- Job: the middle section of a micro servo's case. It carries motor, position sensor and the lower ends of the gear axes.
- Datum: output axis, x = 0; z = 0 is the joint with the top cover. The bottom cover joins at z = −10.1. Both covers are 22.6 × 12 mm outside, from x = −16.6 to 6, with 0.8 mm walls.
- Sensor shaft at x = 0: 1.2 mm, with a 2 mm collar resting on z = 0. Side load 18 N, downward push 50 N.
- Gear pin at x = −6: 1.2 mm, lower end at z = −2.1. The first gear rests at z = 0.2.
- Motor at x = −11.6: can 8 (along x) × 10 × 12 mm, front at z = −0.9, bush 3.6 × 0.8 mm.
- Potentiometer at x = 0: 9.2 × 8.8 × 3.6 mm, top at z = −0.9, with a 7.2 mm cup.
- Four 1 mm screws pass through at x = −15.45 and 4.85, y = ±4.85.
- Routine tolerance 0.1 mm; 0.02 mm where needed.
- 200,000 a year.

All three axes must keep their distances, so one moulding holds them. PA6-GF30 is stiff enough for a 0.9 mm deck, and one mould half can carry the pins for all three seats.

The deck alone is too short a bearing. A bush below it gives the sensor shaft 1.45 mm of bearing below the chamfer of a 1.23 mm bore. The gear pin is pressed 2.3 mm deep into a 1.19 mm seat with a closed floor, which sets its height.

Motor and potentiometer vary more than a precise pocket would allow. Six crush ribs grip the can and four grip the potentiometer, each crushed by 0.05 mm, while the walls stay clear. A 0.6 mm high spigot centres the potentiometer by its cup.

Lips 0.8 mm high locate the top cover. Two pairs of inner ribs run on below as tongues for the bottom cover. The screw holes taper from both ends, so their mould pins meet half way.

The part in CadQuery (millimetres):

```python
"""Middle case. Here z = 0 is the servo's base; the brief's z = 0, the joint with the top cover, is at z = 15.4."""

import math
import cadquery as cq

CASE_LENGTH = 22.6
CASE_WIDTH = 12
CASE_CORNER = 0.5
LOWER_SEAM = 5.3
UPPER_SEAM = 15.4
SEAM_BREAK = 0.1
DRAFT = 0.5
PIN_DRAFT = 0.6
WALL = 0.8
DECK = 0.9
POST_CHAMFER = 2.3
LEAD_IN = 0.15
LEAD_END = CASE_WIDTH / 2
FAR_END = LEAD_END - CASE_LENGTH
CASE_MIDDLE = (LEAD_END + FAR_END) / 2
ROOM_HALF = CASE_WIDTH / 2 - WALL
DECK_UNDER = UPPER_SEAM - DECK
PLAY = 0.03  # on the diameter of a bearing on a steel shaft
SEAT_PLAY = 0.02  # on the diameter of the motor's seat and the potentiometer's spigot
PRESS = 0.01  # on the diameter, the gear pin in the deck
LIP_THICK = 0.7
LIP_HEIGHT = 0.8
LIP_DRAFT = 5
LIP_PLAY = 0.05
END_LIP_LENGTH = 5
SIDE_LIP_LENGTH = 2
SIDE_LIP_X = (-10.5, 1.7)
RIBS = ((-7, 0.8, 2.8), (-3, 1, 0.6), (2.2, 1, 0.6))  # x, thickness, reach from the wall
CRUSH_RIB = (0.35, 0.05)  # radius, how far it is crushed on each side
MOTOR_GRIP = 6  # length of the motor's crush ribs
MOTOR_RIB_Y = 2.8  # on the can's flats
POT_SPIGOT = 0.6  # high
CASE_SCREW_INSET = 1.15
CASE_SCREW_CLEAR = 1.15
SCREW_POINTS = [(x, side * (CASE_WIDTH / 2 - CASE_SCREW_INSET)) for x in (FAR_END + CASE_SCREW_INSET, LEAD_END - CASE_SCREW_INSET) for side in (-1, 1)]
STAGES = ((0.2, 9, 47, 0.9), (0.3, 9, 31, 1.1), (0.4, 7, 23, 1.8), (0.4, 7, 23, 4))
WHEEL_GAP = 0.25
THRUST_BOSS = (2.6, 0.2)  # across, high
CENTRES = [module * (pinion + wheel) / 2 for module, pinion, wheel, _ in STAGES]
PIN_X = -CENTRES[3]
MOTOR_X = PIN_X - CENTRES[0]
WHEEL_Z = [UPPER_SEAM + THRUST_BOSS[1] + sum(stage[3] + WHEEL_GAP for stage in STAGES[:k]) for k in range(4)]
PIN_D = 1.2
PIN_Z = 13.3
PIN_BOSS_D = 2.6
SENSOR_D = 1.2
BUSH = (3, 0.7)  # under the deck: across, high
MOTOR_D = 10
MOTOR_FLATS = 8
MOTOR_BUSH = (3.6, 0.8)  # across, high
POT_SIZE = (9.2, 8.8, 3.6)
POT_CUP = (7.2, 2)  # across, deep


def level(z):
    return cq.Workplane("XY", origin=(0, 0, z))


def room_outline(z, ribs=()):
    """The inside of all three case parts: round at the motor, with a screw post left in each corner."""
    back, front = FAR_END + WALL, LEAD_END - WALL
    corner = math.sqrt(ROOM_HALF**2 - (MOTOR_X - back) ** 2)
    bend = ROOM_HALF * math.sqrt(0.5)
    side = [(front, ROOM_HALF - POST_CHAMFER), (front - POST_CHAMFER, ROOM_HALF)]
    for x, thick, reach in sorted(ribs, reverse=True):
        side += [
            (x + thick / 2, ROOM_HALF),
            (x + thick / 2, ROOM_HALF - reach),
            (x - thick / 2, ROOM_HALF - reach),
            (x - thick / 2, ROOM_HALF),
        ]
    side.append((MOTOR_X, ROOM_HALF))
    return (
        level(z)
        .polyline([(x, -y) for x, y in reversed(side)] + side)
        .threePointArc((MOTOR_X - bend, bend), (back, corner))
        .lineTo(back, -corner)
        .threePointArc((MOTOR_X - bend, -bend), (MOTOR_X, -ROOM_HALF))
        .close()
    )


def deck_boss(x, diameter, height, draft):
    """A round boss that hangs from the deck."""
    tip = diameter / 2 - height * math.tan(math.radians(draft))
    return cq.Workplane(obj=cq.Solid.makeCone(diameter / 2, tip, height, cq.Vector(x, 0, DECK_UNDER), cq.Vector(0, 0, -1)))


def crush_ribs(places, radius, height):
    """Round ribs that hang from the deck at each place, with a cone to lead the part in."""
    rib = (
        cq.Workplane("XZ")
        .polyline([(0, 0), (radius, 0), (radius, 2 * radius - height), (radius / 3, -height), (0, -height)])
        .close()
        .revolve(360, (0, 0), (0, 1))
        .val()
    )
    return level(DECK_UNDER).pushPoints(places).eachpoint(lambda place: rib.moved(place), True)


def rims(part, z, diameter):
    """The round edges of one diameter at one height."""
    return [e for e in part.edges("%CIRCLE").vals() if abs(e.Center().z - z) < 1e-4 and abs(2 * e.radius() - diameter) < 1e-4]


case = (
    level(LOWER_SEAM)
    .center(CASE_MIDDLE, 0)
    .placeSketch(cq.Sketch().rect(CASE_LENGTH, CASE_WIDTH).vertices().fillet(CASE_CORNER))
    .extrude(UPPER_SEAM - LOWER_SEAM, taper=DRAFT)
    .faces("|Z")
    .edges()
    .chamfer(SEAM_BREAK)
)
case = case.cut(room_outline(LOWER_SEAM, RIBS).extrude(DECK_UNDER - LOWER_SEAM, taper=DRAFT))

# Lips that locate the top cover
inset = LIP_PLAY + LIP_THICK / 2
end_lips = (
    level(UPPER_SEAM)
    .pushPoints([(FAR_END + WALL + inset, 0), (LEAD_END - WALL - inset, 0)])
    .rect(LIP_THICK, END_LIP_LENGTH)
    .extrude(LIP_HEIGHT, taper=LIP_DRAFT)
)
side_lips = (
    level(UPPER_SEAM)
    .pushPoints([(x, side * (ROOM_HALF - inset)) for x in SIDE_LIP_X for side in (-1, 1)])
    .rect(SIDE_LIP_LENGTH, LIP_THICK)
    .extrude(LIP_HEIGHT, taper=LIP_DRAFT)
)
case = case.union(end_lips).union(side_lips)

# The outer ribs run on as tongues that locate the bottom cover
for x, thick, reach in (RIBS[0], RIBS[-1]):
    tongues = (
        level(LOWER_SEAM)
        .pushPoints([(x, side * (ROOM_HALF - (reach + LIP_PLAY) / 2)) for side in (-1, 1)])
        .rect(thick, reach - LIP_PLAY)
        .extrude(LIP_HEIGHT, taper=LIP_DRAFT)
        .mirror("XY", (0, 0, LOWER_SEAM))
    )
    case = case.union(tongues)

# Bosses of the gear pin and the sensor shaft
case = case.union(level(UPPER_SEAM).center(PIN_X, 0).circle(THRUST_BOSS[0] / 2).extrude(THRUST_BOSS[1]))
case = case.union(deck_boss(PIN_X, PIN_BOSS_D, DECK_UNDER - PIN_Z + WALL, DRAFT))
case = case.union(deck_boss(0, BUSH[0], BUSH[1], DRAFT))

# Spigot that centres the potentiometer by its cup
spigot = deck_boss(0, POT_CUP[0] - SEAT_PLAY, POT_SPIGOT, 2 * LIP_DRAFT)
case = case.union(spigot.cut(deck_boss(0, POT_CUP[0] - 2 * WALL, POT_SPIGOT, -2 * LIP_DRAFT)))

# Seats of the three axes, and the screw holes
case = case.cut(level(PIN_Z).center(PIN_X, 0).circle((PIN_D - PRESS) / 2).extrude(WHEEL_Z[0] - PIN_Z))
case = case.cut(level(LOWER_SEAM).circle((SENSOR_D + PLAY) / 2).extrude(UPPER_SEAM - LOWER_SEAM))
case = case.cut(level(LOWER_SEAM).center(MOTOR_X, 0).circle((MOTOR_BUSH[0] + SEAT_PLAY) / 2).extrude(UPPER_SEAM - LOWER_SEAM))
half = (UPPER_SEAM - LOWER_SEAM) / 2
mouth = CASE_SCREW_CLEAR / 2 + half * math.tan(math.radians(PIN_DRAFT))
for x, y in SCREW_POINTS:
    for end in (-1, 1):
        case = case.cut(cq.Workplane(obj=cq.Solid.makeCone(CASE_SCREW_CLEAR / 2, mouth, half, cq.Vector(x, y, LOWER_SEAM + half), cq.Vector(0, 0, end))))
case = case.newObject(
    rims(case, WHEEL_Z[0], PIN_D - PRESS) + rims(case, UPPER_SEAM, SENSOR_D + PLAY) + rims(case, DECK_UNDER, MOTOR_BUSH[0] + SEAT_PLAY)
).chamfer(LEAD_IN)

# Four crush ribs grip the potentiometer and keep it from turning
radius, crush = CRUSH_RIB
beside_pot = [(x, side * (POT_SIZE[1] / 2 + radius - crush)) for x, _, _ in RIBS[1:] for side in (-1, 1)]
case = case.union(crush_ribs(beside_pot, radius, POT_SIZE[2] + 2 * radius))

# Six more grip the motor's can, on its flats and its rounds; the walls stay clear of it
on_flats = [(end * (MOTOR_FLATS / 2 + radius - crush), side * MOTOR_RIB_Y) for end in (-1, 1) for side in (-1, 1)]
on_rounds = [(0, side * (MOTOR_D / 2 + radius - crush)) for side in (-1, 1)]
case = case.union(crush_ribs([(MOTOR_X + x, y) for x, y in on_flats + on_rounds], radius, MOTOR_GRIP))

result = case
```
